- Passes the clamping force of a lock nut to the inner rings of a bearing pair on a small ball screw.
- Datum: the screw's shoulder, measured along the journal.
- Journal: 8 mm h6, 26 mm long; its M8 x 1 thread starts 18 mm from the shoulder.
- Bearings: fill the first 14 mm. Their inner rings are 12.5 mm across.
- Lock nut: 16 mm across, 6 mm long, and it must stay on the journal.
- A fixed cap with a 17 mm bore surrounds it.
- Turns at up to 3,000 rpm; peak thrust 1.1 kN.
- 300 a year.

The length follows from the journal. Below 4 mm the nut would run out of thread before it clamps; above 6 mm it would hang over the journal's end. At 5 mm it has 1 mm of margin both ways.

A 2 mm wall on the 8 mm bore gives 12 mm outside. That stays within the 12.5 mm inner ring, so the spacer can't rub on the seal or the outer ring, and it leaves 2.5 mm to the cap all round.

With 0.3 mm chamfers each end bears between 8.6 and 11.4 mm, about 44 mm². The peak thrust adds 1,100 / 44 = 25 MPa, which is little for steel. It is turned from free-cutting bar, with the bore to H7, and blackened.

The model, in CadQuery:

```python
"""Z bearing spacer.

x = 0 is the end at the lock nut, 19 mm from the screw's shoulder; x runs toward the shoulder.
"""

import cadquery as cq

bore = 8
length = 5
wall = 2  # bears on the inner ring only
chamfer = 0.3

spacer = (
    cq.Workplane("YZ")
    .circle(bore / 2 + wall)
    .circle(bore / 2)  # H7 on the h6 journal
    .extrude(length)
    .edges("%CIRCLE")
    .chamfer(chamfer)
)

result = spacer
```
